- Turns a hand knob's torque into the push that clamps a boat seat's swivel brake.
- Datum: the back face of the brake shoe, which the stud's tip presses on; distances run outward.
- An M10 nut of A4 stainless steel, held in the hub, lies from 1.6 to 10 mm. The stud's thread is greased.
- The plastic knob begins at 30 mm. Its stem is 18 mm in diameter there, and up to 25 mm of its length is free for the stud's end.
- Torque: up to 4 N m, both ways; push: up to 2.5 kN. The knob must never slip on the stud or pull off it.
- The tip turns on the aluminium shoe, and the stud must start easily in a nut that can't be seen.
- Salt spray.
- Quantity: 12,000 a year.

A long bolt with an unusual head suits this better than a threaded rod, because the knob can be moulded straight over it. It is cold-headed from 316 stainless, its M10 thread is rolled, and it is passivated. The nut is stainless too, and two such threads can gall and seize if they turn dry under load, so the stud must be greased before it goes in.

The shank is 42 mm long: 30 mm from shoe to knob and 12 mm inside the stem. The core carries 2,500 / 52 = 48 MPa from the push.

The head is a hexagon 12 mm across flats and 10 mm tall, much taller than a standard one. The plastic needs that height. At 4 N m, with half of each flat pressing, the pressure is 4,000 / 360 = 11 MPa. The step from shank to head keeps the knob from pulling off. Head and shank use 22 mm of the 25 mm available.

The tip tapers from 10 to 7 mm over 1.5 mm, which leads it into the hidden nut.

CAD program (CadQuery, mm):

```python
"""Knob stud. M10, from its tip; the knob is moulded over a tall hexagon head."""

import math

import cadquery as cq

STUD_D, STUD_PITCH, STUD_OUT = 10, 1.5, 30
STUD_IN = 12
HEAD_FLATS = 12
HEAD_H = 10
STUD_L = STUD_OUT + STUD_IN

stud = (
    cq.Workplane("XY")
    .circle(STUD_D / 2)
    .extrude(STUD_L)
    .faces("<Z")
    .edges()
    .chamfer(STUD_PITCH)
)

head = (
    cq.Workplane("XY", origin=(0, 0, STUD_L))
    .polygon(6, HEAD_FLATS / math.cos(math.pi / 6))
    .extrude(HEAD_H)
)

result = stud.union(head)
```
